Joins a mains fan to a housing already snapped into a cabinet wall; goes on from inside by hand and comes off again. Depths run inward from the unit's front face, positions from its centre.
- Wall: inner face at up to 8 mm.
- Housing tray: 115.6 mm square at depth 3, closing 0.5° a side, back at 26.5. Blind sockets on both sides at ±36: 7 wide, 0.9 deep, depth 9.4 to 13.6.
- Behind the tray: outlet 106.8 × 98.8 to depth 31; lugs 23 wide at ±19.5, top and bottom, 56.5 to 57.8 out, to depth 34.4.
- Wall clips at the same ±19.5: 11 wide, to depth 22.5, standing out to 62.4.
- Fan: 119 square, front face at 36, flange 5.5 thick, inlet flaring to 125 diameter; 0.6 kg with guard.
- Shocks of 10 g; no rattle.
- Fan should draw only through the outlet.
- V-0; 40,000 a year.

The fan pulls with 0.6 × 98 = 59 N in a shock, and the joint must still open by hand. Ramped snaps in injection-moulded ABS V0 do both without screws.

A sleeve with a 116.1 mm bore slips over the tray and ends at depth 8.5, clear of the thickest wall. Slots 12 mm wide pass the wall clips. Four barbs hold about 0.55 mm deep in the sockets; their 45° backs draw the 2 mm deck against the tray. Notches in the sleeve's edge at the upper barbs admit a blade.

The collar's 119.5 mm bore locates the fan. Four hooks overlap its flange by 0.8 mm once seated, with 55° backs that press it down. Barbs and hooks stay bent by 0.25 mm, which keeps both joints pressed together.

Hollow seats over the lugs, ledges under the hooks and arcs between them ring the inlet, so little cabinet air gets in. Windows in the deck let cores form the barbs.

The part in build123d (millimetres):

```python
"""Fan carrier."""

import math
from build123d import *

DRAFT, RIB_DRAFT, SHUT_OFF = 0.5, 1, 3  # walls that nest; ribs and rims; steel on steel
PLAY = 0.25  # a side between mouldings, and round the fan
PRELOAD = 0.25  # barbs and hooks are drawn free, so far into the edges that their ramps press on
INNER_R = 1
ROOT_R = 0.5
SLIT = 1
FRONT = 130
CUT_OUT = 116
TRAY = CUT_OUT - 0.4
TRAY_WALL = 1.4
DECK_Z = 26.5
OUTLET = (104, 96)
OUTLET_R = 26
CLIP_AT = 19.5
CLIP_W = 11
LUG_W = 23
LUG_Z = 34.4
GASKET_Z = 3
SLEEVE, SLEEVE_Z, SLOT_Z, BOX_R = 119.7, 8.5, 24, 1
COLLAR, COLLAR_Z, DECK = 124, 39, 2
NOTCH_AT, NOTCH_W, NOTCH_DEPTH = 36.5, 4, 2
HOOK_AT, HOOK_W, HOOK_Z, HOOK_NOSE_Z, HOOK_BARB, HOOK_TIP, HOOK_ANGLE = 30, 10, 47.5, 43.5, 1.3, 1, 55
BARB_AT, BARB_W, BARB_Z, BARB, BARB_ANGLE = 36, 6, 13.6, 1.15, 45  # ramped, so that a pull or a blade in the notch frees them
POCKET_Y, POCKET_H, SEAT_WALL = 55, 3.8, 1.3  # hollow seats for the fan shut in the housing's lugs
SLIDE_SLOT = 2.5  # the slide that forms the hooks nicks the rim of the collar's underside twice
FAN = 119
FAN_FLANGE = 5.5
FAN_Z = 36
FAN_LAND = 1.5
FAN_EDGE_R = 0.4
BORE_FLARE_D = 125
SLEEVE_IN, COLLAR_IN, DECK_BACK_Z = TRAY + 2 * PLAY, FAN + 2 * PLAY, DECK_Z + DECK
UP = (Align.CENTER, Align.CENTER, Align.MIN)
STANDING = (Align.CENTER, Align.MIN)


def lean(depth, angle=DRAFT):
    return depth * math.tan(math.radians(angle))


def block(width, height, radius, z0, z1, draft=DRAFT, edge=0):
    """A block with round corners, of this size at z0, that narrows toward z1 and may be rounded off there."""
    with BuildPart() as body:
        with BuildSketch():
            RectangleRounded(width, height, radius)
        extrude(amount=abs(z1 - z0), taper=draft)
        if edge:
            fillet(body.edges().group_by(Axis.Z)[-1], edge)
    return Plane((0, 0, z0), x_dir=(1, 0, 0), z_dir=(0, 0, z1 - z0)).location * body.part


def square(size, *words, **named):
    return block(size, size, *words, **named)


def at_clips(width, y0, y1, radius, z0, z1):
    """Four such blocks, one at each wall clip, from y0 to y1 off the axis."""
    body = block(width, y1 - y0, radius, z0, z1)
    return [place * body for place in GridLocations(2 * CLIP_AT, y0 + y1, 2, 2)]


def on_sides(profile, at, width, turn=0):
    """Four prisms of an (x, z) profile, `at` above and below the middle of both side walls; turned by 90, on top and bottom."""
    with BuildPart() as prisms:
        with BuildSketch(Plane.XZ.offset(at), Plane.XZ.offset(-at)):
            with BuildLine():
                Polyline(*profile, close=True)
            make_face()
        extrude(amount=width / 2, both=True)
        mirror(about=Plane.YZ)
    return prisms.part.rotate(Axis.Z, turn)


def through_cores(wall, at, width, z0, z1):
    """The room of four tapered cores that reach from z1 along the side walls to the backs of barbs at z0."""
    with BuildPart() as cores:
        for z in (z0, z1):
            grow, groove = lean(z - z0, SHUT_OFF), lean(z - z0)
            with BuildSketch(Plane.XY.offset(z)):
                with Locations((wall + groove, at)):
                    Rectangle(2 + grow + groove, width + 2 * grow, align=(Align.MAX, Align.CENTER))
        loft(ruled=True)
        mirror(about=Plane.XZ)
        mirror(about=Plane.YZ)
    return cores.part


def tray_side(z):
    return TRAY / 2 - lean(z - GASKET_Z)


def outlet(grow, z0, z1):
    return block(*(size + 2 * grow for size in OUTLET), OUTLET_R + grow, z0, z1, RIB_DRAFT)


def barb_profile():
    """A long lead-in, and a back that cams the carrier's deck against the tray's floor."""
    wall, edge, run = SLEEVE_IN / 2, tray_side(BARB_Z) - PRELOAD, lean(1, 90 - BARB_ANGLE)
    tip, tip_z = wall - BARB, BARB_Z - (edge - wall + BARB) * run
    return [(wall, SLEEVE_Z), (tip, tip_z - ROOT_R), (tip, tip_z), (wall, tip_z + BARB * run)]


def barb_cores():
    z = barb_profile()[2][1]
    return through_cores(SLEEVE_IN / 2 - lean(z - SLEEVE_Z), BARB_AT, BARB_W, z, DECK_BACK_Z)


def lug_pockets():
    return at_clips(LUG_W + 6 * PLAY, POCKET_Y - lean(LUG_Z), POCKET_Y + POCKET_H, ROOT_R, SLEEVE_Z, FAN_Z - SEAT_WALL)


inner, outer = COLLAR_IN / 2, COLLAR / 2 - lean(COLLAR_Z - DECK_Z)
nose, land = inner - HOOK_BARB, BORE_FLARE_D / 2
run = lean(1, 90 - HOOK_ANGLE)  # of the hooks' backs, which lie on the flange's round edge and press the fan on its seats
root_z = FAN_Z + FAN_FLANGE - FAN_EDGE_R * (1 + run - math.hypot(1, run)) - (PLAY + PRELOAD) * run
with BuildPart() as arcs:  # from seat to seat they close the fan's inlet off from the cabinet
    with BuildSketch(Plane.XY.offset(DECK_BACK_Z)):
        Circle(land + FAN_LAND)
        Circle(land, mode=Mode.SUBTRACT)
        Rectangle(COLLAR_IN, 2 * POCKET_Y, mode=Mode.INTERSECT)
        Rectangle(FRONT, 2 * HOOK_AT - HOOK_W, mode=Mode.SUBTRACT)
    extrude(amount=FAN_Z - DECK_BACK_Z, taper=RIB_DRAFT)
with BuildPart() as carrier:
    add(square(SLEEVE, BOX_R, DECK_Z, SLEEVE_Z))
    add(square(COLLAR, BOX_R, DECK_Z, COLLAR_Z))
    add(square(SLEEVE_IN, INNER_R, SLEEVE_Z, DECK_Z, edge=ROOT_R), mode=Mode.SUBTRACT)
    add(square(COLLAR_IN, INNER_R, COLLAR_Z, DECK_BACK_Z, edge=ROOT_R), mode=Mode.SUBTRACT)
    add(at_clips(LUG_W + 6 * PLAY + 2 * SEAT_WALL, POCKET_Y - SEAT_WALL, outer - PLAY, INNER_R, DECK_BACK_Z, FAN_Z))  # seats
    add(on_sides([(nose - PLAY, DECK_BACK_Z), (inner, DECK_BACK_Z), (inner, FAN_Z), (nose, FAN_Z)], HOOK_AT, HOOK_W))  # ledges under the hooks
    add(arcs.part)
    add([outlet(TRAY_WALL + 2 * PLAY, DECK_BACK_Z, DECK_Z), *lug_pockets(), barb_cores()], mode=Mode.SUBTRACT)
    with BuildSketch(Plane.XY.offset(FAN_Z)):  # the slide's way out
        with Locations((0, -COLLAR / 2)), GridLocations(COLLAR_IN - SLIDE_SLOT, 0, 2, 1):
            Rectangle(SLIDE_SLOT, COLLAR - COLLAR_IN + 4 * INNER_R)
    extrude(amount=COLLAR_Z, mode=Mode.SUBTRACT)
    add(on_sides([(inner, COLLAR_Z), (outer, COLLAR_Z), (outer - lean(HOOK_Z - COLLAR_Z), HOOK_Z), (outer - HOOK_TIP, HOOK_Z),  # hooks
                  (nose, HOOK_NOSE_Z), (nose, root_z + HOOK_BARB * run), (inner, root_z)], HOOK_AT, HOOK_W))
    add(on_sides(barb_profile(), BARB_AT, BARB_W))
    with BuildSketch(Plane.XZ):  # slots for the wall clips
        with Locations((0, SLEEVE_Z)), GridLocations(2 * CLIP_AT, 0, 2, 1):
            Trapezoid(CLIP_W + SLIT, SLOT_Z - SLEEVE_Z, 90 - DRAFT, align=STANDING)
    extrude(amount=COLLAR, both=True, mode=Mode.SUBTRACT)
    with Locations((0, NOTCH_AT, SLEEVE_Z)):
        Box(COLLAR, NOTCH_W, NOTCH_DEPTH, align=UP, mode=Mode.SUBTRACT)  # pry notches at the upper barbs

result = carrier.part
```
